Deck of a wafer coater, 40 a year; spilled solvent must stay off the electrics.

From the spin axis, x runs rearward, y left, u to the rear right corner, v to the rear left; z from the bench (mm).
- Steel walls, faces 356 out, front corners R68, end at z 353. M4 screws rise at x -230, 10, 250, y ±340 and x -340, y 0, ±230.
- Bowl: wall 573 across; flange 610 x 1.5, top at z 364; six M4 on radius 299, every 60° from 0°.
- Lid: radius 324, underside z 368, on four 1.5 mm pads, radius 313, at 45, 105, 165, 205°.
- Hinge block on z 364: 12 mm steel sleeves at u 351, v ±36 pass 840 N (spring 760, lid 80) to a column; set screw from below at u 363.
- Gas spring, 12 across, sways u 391 to 398, v -4.
- Lid sensor: M12x1, u -335.

Spills decide the shape. I rout the deck from 18 mm HDPE, which stands the solvents; forty a year don't pay for a mould. The floor is 11 thick inside a rim 12 wide and 7 high. A land under the lid rises 2.5, and bosses round the spring and sensor holes 3.5, so pooled liquid stays out of them.

The outline is 718 square with R71 front corners, 3 mm over the walls all round. The bowl's flange sinks 1.5 into a 612 seat, flush with the floor. A groove 4 wide and 2 deep takes a 3 mm sponge cord. It runs inside the bowl's screws, so leaks past them stop there too. The 579 opening leaves the bowl's wall 3 clear.

Threaded inserts sit in blind holes 8 deep, which leave 3 mm of floor over the wall screws. The hinge's sleeves pass through 12.2 holes, so steel carries the 840 N. The spring needs 7 + 12 = 19 mm, and gets 22.

The hinge needs seals of its own. Its two sleeve holes and the set screw's hole open at floor level, where a pool can stand 2.5 deep; under a bare block solvent would creep in and drip into the cabinet. So the floor has a recess round each hole for an EPDM O-ring that the block squeezes by about a quarter: 17 across and 1.5 deep for a 12 x 2 ring round each sleeve, 9.5 across and 1.1 deep for a 6 x 1.5 ring at the set screw. The three rings go in after the sleeves and before the block.

The part in build123d (millimetres):

```python
"""Deck. Its underside lies on z = 0, which is 353 over the bench."""

import math
from build123d import *

INSERT_D = 5
INSERT_HOLE = 8
HALF = 356
WALL_Z1 = 353
SCREW_IN = 16  # outer face to the screws in the flanges
SCREW_LINE = HALF - SCREW_IN
SIDE_SCREWS, FRONT_SCREWS = (-230, 10, 250), (-230, 0, 230)
RIM_SCREWS = [(x, s * SCREW_LINE) for s in (-1, 1) for x in SIDE_SCREWS] + [(-SCREW_LINE, y) for y in FRONT_SCREWS]
DECK_HALF, DECK_T, DECK_FLOOR, DECK_RIM, DECK_EDGE_R = 359, 18, 364, 12, 6
DECK_FRONT_R, DECK_REAR_R, DECK_BLEND_R = 71, 8, 3
LAND_R, LAND_Z, DECK_BOSS_R = 323, 366.5, 16.5
PAD_R, PAD_ANGLES = 313, (45, 105, 165, 205)
BOWL_R = 285
BOWL_T = 1.5
BOWL_FLANGE_R = 305
BOWL_SCREW_R = 299
BOWL_SEAT_D, BOWL_OPENING_D = 2 * BOWL_FLANGE_R + 2, 2 * BOWL_R + 9
BOWL_SEAL_BORE, BOWL_SEAL_CORD, BOWL_GROOVE_W, BOWL_GROOVE_DEPTH = 583, 3, 4, 2
BOWL_GROOVE_D = BOWL_SEAL_BORE + BOWL_SEAL_CORD - BOWL_GROOVE_W
HINGE_ANGLE = -45
SENSOR_X, SENSOR_D, SENSOR_TOP = -335, 12, 367.5
PIN_X = 363
BLOCK_SCREWS = [(351, y) for y in (-36, 36)]
HINGE_SLEEVE_HOLE = 12.2
SLEEVE_RECESS_D, SLEEVE_RECESS_DEPTH = 17, 1.5  # for an O-ring 12 x 2
SET_SCREW_RECESS_D, SET_SCREW_RECESS_DEPTH = 9.5, 1.1  # for an O-ring 6 x 1.5
BALL_Y = -4
STRUT_HOLE_X = 395
STRUT_HOLE_D = 22
UP = (Align.CENTER, Align.CENTER, Align.MIN)
DOWN = (Align.CENTER, Align.CENTER, Align.MAX)
PX = (1, 0, 0)
PY = (0, 1, 0)
PZ = (0, 0, 1)
NZ = (0, 0, -1)
CUT = Mode.SUBTRACT


def at(x, y, z, way=PZ, x_dir=None):
    """A place whose z axis points along way."""
    return Plane((x, y, z), x_dir=x_dir or (PY if way[0] else PX), z_dir=way).location


def ring(radius, count, start=0):
    return [polar(radius, start + 360 * k / count) for k in range(count)]


def polar(radius, angle):
    return radius * math.cos(math.radians(angle)), radius * math.sin(math.radians(angle))


def outline(points, plane=Plane.XY):
    """A closed outline; a third number rounds that corner."""
    with BuildSketch(plane) as sketch:
        Polygon(*[p[:2] for p in points], align=None)
        for x, y, radius in (p for p in points if len(p) > 2):
            fillet(sketch.vertices().sort_by_distance((x, y, 0))[0], radius)
    return sketch.sketch


def drill(places, d, depth):
    """Holes that go in at each place, against its z axis."""
    with Locations(*places):
        Cylinder(d / 2, depth, align=DOWN, mode=CUT)


def level(points, z, way=PZ):
    return [at(x, y, z, way) for x, y in points]


HINGE = Rot(0, 0, HINGE_ANGLE)


def deck_outline(inset):
    half, front, rear = DECK_HALF - inset, DECK_FRONT_R - inset, DECK_REAR_R
    return [(-half, -half, front), (half, -half, rear), (half, half, rear), (-half, half, front)]


DECK_BOSSES = [HINGE * Pos(STRUT_HOLE_X, BALL_Y), HINGE * Pos(SENSOR_X, 0)]


def deck_land():
    """The foot of the land under the lid and of the bosses round strut and sensor."""
    with BuildSketch() as sketch:
        Circle(LAND_R)
        with Locations(*DECK_BOSSES):
            Circle(DECK_BOSS_R)
        fillet(sketch.vertices().sort_by_distance(DECK_BOSSES[1].position)[:2], 8)
    return sketch.sketch


with BuildPart() as part:
    floor, land, top = DECK_FLOOR - WALL_Z1, LAND_Z - WALL_Z1, SENSOR_TOP - WALL_Z1
    extrude(outline(deck_outline(0)), DECK_T)
    fillet(part.edges().group_by(Axis.Z)[-1], DECK_EDGE_R)
    fillet(part.edges().group_by(Axis.Z)[0], DECK_BLEND_R)
    extrude(outline(deck_outline(DECK_RIM), Plane.XY.offset(floor)), DECK_T, mode=CUT)
    flats = part.faces().filter_by(Plane.XY).sort_by(Axis.Z)
    fillet(flats[1].edges() + flats[-1].inner_wires()[0].edges(), DECK_BLEND_R)
    extrude(Pos(0, 0, floor) * deck_land(), land - floor, taper=45)
    with Locations(*DECK_BOSSES), Locations((0, 0, land)):
        Cone(DECK_BOSS_R - land + floor, DECK_BOSS_R - top + floor, top - land, align=UP)
    drill([(0, 0, DECK_T)], BOWL_SEAT_D, DECK_T - floor + BOWL_T)
    drill([(0, 0, DECK_T)], BOWL_OPENING_D, DECK_T)
    with BuildSketch(Plane.XY.offset(floor - BOWL_T)):  # a sponge cord under the bowl's flange keeps spills from the electrics
        Circle(BOWL_GROOVE_D / 2 + BOWL_GROOVE_W)
        Circle(BOWL_GROOVE_D / 2, mode=CUT)
    extrude(amount=-BOWL_GROOVE_DEPTH, mode=CUT)
    for place, d in zip(DECK_BOSSES, (STRUT_HOLE_D, SENSOR_D)):
        drill([place * Pos(0, 0, top)], d, top)
    drill([HINGE * Pos(PIN_X, 0, floor)], INSERT_D, floor)
    drill([HINGE * Pos(*p, floor) for p in BLOCK_SCREWS], HINGE_SLEEVE_HOLE, floor)
    # O-rings under the hinge block keep pooled solvent out of its three holes
    drill([HINGE * Pos(PIN_X, 0, floor)], SET_SCREW_RECESS_D, SET_SCREW_RECESS_DEPTH)
    drill([HINGE * Pos(*p, floor) for p in BLOCK_SCREWS], SLEEVE_RECESS_D, SLEEVE_RECESS_DEPTH)
    drill(level([polar(PAD_R, a) for a in PAD_ANGLES], LAND_Z - WALL_Z1), INSERT_D, INSERT_HOLE)
    drill(level(ring(BOWL_SCREW_R, 6), floor - BOWL_T), INSERT_D, INSERT_HOLE)
    drill(level(RIM_SCREWS, 0, NZ), INSERT_D, INSERT_HOLE)

result = part.part
```
